- Purpose: seats a ball bearing with a round bore on the fixed hex axle of a robot's shoulder.
- Axle: 12.7 mm across flats. It does not turn; the arm swings round it through 125 degrees.
- Bearing: 20 x 42 x 12 mm, inner ring 27 mm across its shoulder.
- Measured from the bearing's outboard face, a fixed hub ends 3.6 mm further out. The sleeve and bearing must not wander toward it.
- Radial load: 3.2 kN at the motor's peak, always through the inner ring.
- Assembly: the sleeve goes into the bearing first, and the axle is then pushed through both.
- Indoor air, some grease.
- One a year.

Between a 12.7 mm hex and a 20 mm bore there is little metal: 2.6 mm at the hex's corners. With 3.2 kN on it I choose C45 steel. Over the bearing's seat the pressure is 3,200 / (20 x 12) = 13 MPa.

The journal is 12 mm long, the bearing's full width, and 20.01 mm across, a light press that keeps sleeve and bearing together while the axle goes in. The hex is broached to 12.8 mm, so the axle slides, and both mouths have a lead-in.

A collar 25 mm across stops the bearing. It stays below the inner ring's 27 mm and so cannot rub on the shield. It is 3.2 mm thick, which leaves 0.4 mm to the hub: enough to assemble, too little to wander.

The sleeve is zinc-plated with the journal masked, since 5 µm a side would double the press.

The model, in CadQuery:

```python
"""Bearing sleeve. Seats the ball bearing on the hex axle. The collar's outer face, toward the hub, is on z = 0, and z runs inboard;
the bearing's outboard face lies on z = 3.2."""

import math

import cadquery as cq

SHEET = 3
EDGE = 0.5
FLOAT = 0.4
HEX_BORE = 12.8
HUB_STEP = 6.4
SHOULDER_GEAR_W = 16
SHOULDER_BOSS = 12
GEAR_BEARING_BORE = 20
GEAR_BEARING_W = 12
GEAR_BEARING_RING = 27
GEAR_SEAT_DEPTH = (SHOULDER_GEAR_W + GEAR_BEARING_W) / 2
BRACKET_Y = 103
ARM_Y = 70
AXLE_NOSE_Y = BRACKET_Y + SHEET - HUB_STEP


def stepped(*steps, edge=EDGE):
    """The outside (r, z) of a turned piece from z = 0; steps are (diameter, length), and both ends are chamfered."""
    points, z = [], 0
    for d, length in steps:
        points += [(d / 2, z), (d / 2, z + length)]
        z += length
    first, last = points[0][0], points[-1][0]
    return [(first - edge, 0), (first, edge), *points[1:-1], (last, z - edge), (last - edge, z)]


def turned(outside, bore, edge=EDGE):
    """Revolves a stepped outside round a bore with a lead-in at each end."""
    top, r = outside[-1][1], bore / 2
    outline = outside + [(r + edge, top), (r, top - edge), (r, edge), (r + edge, 0)]
    return cq.Workplane("XZ").polyline(outline).close().revolve(360, (0, 0, 0), (0, 1, 0))


GEAR_BEARING_Y = ARM_Y + SHOULDER_BOSS + SHOULDER_GEAR_W - GEAR_SEAT_DEPTH + GEAR_BEARING_W
BEARING_SLEEVE = stepped((GEAR_BEARING_RING - 2, AXLE_NOSE_Y - FLOAT - GEAR_BEARING_Y), (GEAR_BEARING_BORE + 0.01, GEAR_BEARING_W), edge=0.3)

hexagon = (
    cq.Workplane("XY", origin=(0, 0, -1))
    .polygon(6, HEX_BORE / math.cos(math.radians(30)))
    .extrude(BEARING_SLEEVE[-1][1] + 2)
)

result = turned(BEARING_SLEEVE, HEX_BORE - 0.1).cut(hexagon)
```
